Operators park a 5.5 kg tool on the 1.5 mm steel lid of a cabinet. The lid would sag and drum, so it needs a stiffening piece underneath. Datum: the middle of the lid's underside, x across the cabinet, z up.

- The lid is carried at x = ±232 by side flanges, which the piece must clear when the lid drops on.
- Load: 54 N at mid-span; sag well under 1 mm.
- It joins the lid without marking the top.
- The lid's earth lead ends here, in a ring for an M4 stud at x = −170, on the underside.
- The highest units below stand at z = −23; under the stud nothing stands above z = −46.
- Yearly need: 300.

Stiffness for little mass calls for metal held away from the lid, so I use a hat section: two brims against the lid and a channel hanging below. It is 1.52 mm DC01 steel, laser cut and bent four times, then spot welded through the 12 mm brims. An ordinary welding tip would dent the top, so a broad flat copper electrode backs the lid there, and any faint print is sanded off before painting.

The channel is 30 mm wide inside, and the section is 15.5 mm deep overall, which leaves 7 mm above the units below. Its second moment, with the bends' radii counted, is about 4,620 mm⁴. Over the 464 mm span the sag is 54 × 464³ / (48 × 210,000 × 4,620) = 0.12 mm, before the lid's own stiffness is counted. The bare lid, taken as a strip carried at its sides, would sag more than 4 mm.

At 440 mm long it stops 12 mm short of each side flange, so the lid drops on freely. A 4 mm hole in the channel's floor at x = −170 takes a pressed-in earth stud. The stud is 12 mm long and its end hangs at z = −26, 20 mm above what stands there.

CAD program (FreeCAD, mm):

```python
"""Lid stiffener."""

import FreeCAD as App
import Part
from FreeCAD import Vector

DOWN = Vector(0, 0, -1)
SHEET = 1.52  # all sheet metal, and its inner bend radius
STIFFENER_L, STIFFENER_W, STIFFENER_H, STIFFENER_BRIM, LID_STUD_X = 440, 30, 14, 12, -170


def folded(points, x):
    """The section of a sheet with square bends; the points follow one face, with the metal on their left."""
    face = [Vector(x, y, z) for y, z in points]
    ways = [(b - a).normalize() for a, b in zip(face, face[1:])]
    lefts = [Vector(0, -w.z, w.y) * SHEET for w in ways]
    other = [p + a + b for p, a, b in zip(face, [Vector(), *lefts], [*lefts, Vector()])]

    face_radii, other_radii = [0], [0]
    for a, b in zip(ways, ways[1:]):
        left_turn = a.cross(b).x > 0
        face_radii.append(2 * SHEET if left_turn else SHEET)
        other_radii.append(SHEET if left_turn else 2 * SHEET)
    face_radii.append(0)
    other_radii.append(0)

    corners = face + other[::-1]
    radii = face_radii + other_radii[::-1]
    starts, ends, arcs = [], [], []
    for k, (p, r) in enumerate(zip(corners, radii)):
        start = p + (corners[k - 1] - p).normalize() * r
        end = p + (corners[(k + 1) % len(corners)] - p).normalize() * r
        starts.append(start)
        ends.append(end)
        if r:
            centre = start + end - p
            middle = centre + (p - centre).normalize() * r
            arcs.append(Part.Arc(start, middle, end).toShape())
        else:
            arcs.append(None)

    edges = []
    for k, arc in enumerate(arcs):
        if arc:
            edges.append(arc)
        edges.append(Part.LineSegment(ends[k], starts[(k + 1) % len(starts)]).toShape())
    return Part.Face(Part.Wire(edges))


# a hat section under the place where the tool is parked
y, brim = STIFFENER_W / 2, STIFFENER_W / 2 + STIFFENER_BRIM + SHEET
section = folded([(brim, 0), (y, 0), (y, -STIFFENER_H), (-y, -STIFFENER_H), (-y, 0), (-brim, 0)], -STIFFENER_L / 2)
stiffener = section.extrude(Vector(STIFFENER_L, 0, 0))
stiffener = stiffener.cut(Part.makeCylinder(4 / 2, SHEET, Vector(LID_STUD_X, 0, -STIFFENER_H), DOWN))

result = stiffener
Part.show(result)
```
